The fixed lenses of a polarizing microscope's condenser sit in this cell, which drops into a 27 mm sleeve and rests on the sleeve's top face, 31.2 mm across. Taking that face as zero, the upper lens is 23 mm in diameter with a 21.8 mm boss on top, and its 2 mm rim must lie with its upper side at 3.5 mm; a spacer and a 23 mm doublet follow below, and an M24 x 0.5 ring, 3 mm long, supports the stack from −11.9 mm. A set screw with a 1.5 mm nylon tip locks the cell at −11.5 mm, and iris parts begin at −15.8 mm. The glass mustn't be strained between 10 and 40 °C. Build rate: 2,000 a year.

Lens seat and thread must share one axis, so both are turned in one chucking from aluminium 6061-T6. The cell is then anodised.

All glass loads from below against one lip with a 22 mm mouth. The seat is 23.1 mm, so the lenses have 0.1 mm of play. Across the seat, aluminium and glass differ by only about 0.01 mm over 30 K, so the seat never squeezes them. Lengthwise a tightened ring would: 13.3 mm of glass stands between it and the lip, and from 40 to 10 °C the cell shortens about 0.006 mm more than the glass, while the edges of spacer and ring shrink inward on the doublet's domed faces and take up another 0.005 mm. So the ring is turned in until it just touches, then back by 10°, which gives 0.014 mm of slack, and is held there with thread lock. This sets with the mouth up: the glass then weighs the ring down on its thread, and the thread's play can't use up the slack. A sloping lead-in guides the glass from the thread into the seat, and a relief 1.5 mm wide lets the threading tool run out.

The body is 26.92 mm across and 15 mm long, which keeps it 0.8 mm clear of the iris parts. A 30.6 mm flange rests on the sleeve. Above it the outside tapers to the mouth and keeps about 1 mm of wall beside the lens's rim. A shallow groove, 2 mm wide, takes the nylon tip, so the screw also keeps the cell from lifting out.

The model, in build123d:

```python
"""Main cell."""

from math import copysign, sqrt
from build123d import *

EDGE = 0.3  # broken edges and lead-ins
PLAY, GLASS_PLAY = 0.08, 0.1  # running and slip fits, off the shaft, before anodising; round the lenses
END_PLAY = 0.1
FINE_PITCH, RELIEF_W, RELIEF_DEPTH = 0.5, 1.5, 0.15  # threads of the retaining rings
DIAL_H = 6.4
FILTER_D = 30
HOUSING_H = 27.2
SLEEVE_H = 18.8
CELL_SCREW_Z = 41
CONE_D, CONE_LAND, CONE_TOP_D, CONE_H, CELL_MOUTH = 30.6, 0.4, 22.8, 4.8, 22
CELL_D, CELL_L, LENS_STEP, LENS_D, LENS_CLEAR, LENS_THREAD = 27, 15, 3.5, 23, 21.4, 24
CELL_GROOVE_W, CELL_GROOVE_DEPTH = 2, 0.2  # for the cell screw, whose nylon tip can't dent the cell
SEAT_LEAD = 0.7  # leads the glass from a thread's core into its seat
MAIN_RIM, SPACER_L = 2, 2.15
FLINT_R = 32
CROWN_R = -19
FLINT_T = 4.4
CROWN_T = 12.1
CROWN_CLEAR = 21.6
TOP_LENS_D = 11


def sag(radius, d):
    """How far a lens face lies below its vertex at the diameter d."""
    return radius - copysign(sqrt(radius**2 - d**2 / 4), radius)


def rims(part, *places):
    """The round edges about the z axis at each (diameter, height)."""
    return [e for e in part.edges().filter_by(GeomType.CIRCLE) for d, z in places
            if abs(2 * e.radius - d) + (e.arc_center - Vector(0, 0, z)).length < 0.001]


NECK_Z = DIAL_H + END_PLAY
SEAM_Z = NECK_Z + HOUSING_H
CELL_Z = SEAM_Z + SLEEVE_H
SPACER_Z = LENS_STEP - MAIN_RIM - SPACER_L
DOUBLET_Z = SPACER_Z + sag(FLINT_R, LENS_CLEAR)
RETAINER_Z = DOUBLET_Z - FLINT_T - CROWN_T - sag(CROWN_R, CROWN_CLEAR)
LENS_RELIEF_Z = round(RETAINER_Z - RELIEF_W / 2, 1)
FILTER_SEAT, LENS_SEAT, TOP_SEAT = (d + GLASS_PLAY for d in (FILTER_D, LENS_D, TOP_LENS_D))

with BuildPart() as cell:
    with BuildSketch(Plane.XZ):
        Polygon((LENS_THREAD / 2, -CELL_L), ((CELL_D - PLAY) / 2, -CELL_L), ((CELL_D - PLAY) / 2, 0), (CONE_D / 2, 0),
                (CONE_D / 2, CONE_LAND), (CONE_TOP_D / 2, CONE_H), (CELL_MOUTH / 2, CONE_H), (CELL_MOUTH / 2, LENS_STEP),
                (LENS_SEAT / 2, LENS_STEP), (LENS_SEAT / 2, LENS_RELIEF_Z + RELIEF_W + SEAT_LEAD),
                ((LENS_THREAD - FINE_PITCH) / 2, LENS_RELIEF_Z + RELIEF_W), (LENS_THREAD / 2, LENS_RELIEF_Z + RELIEF_W), align=None)
        with Locations((LENS_THREAD / 2, LENS_RELIEF_Z + RELIEF_W / 2)):  # thread relief
            Rectangle(2 * RELIEF_DEPTH, RELIEF_W, mode=Mode.SUBTRACT)
        with Locations(((CELL_D - PLAY) / 2, CELL_SCREW_Z - CELL_Z)):
            Rectangle(2 * CELL_GROOVE_DEPTH, CELL_GROOVE_W, mode=Mode.SUBTRACT)
    revolve(axis=Axis.Z)
    chamfer(rims(cell, (CELL_D - PLAY, -CELL_L)), EDGE)

result = cell.part
```
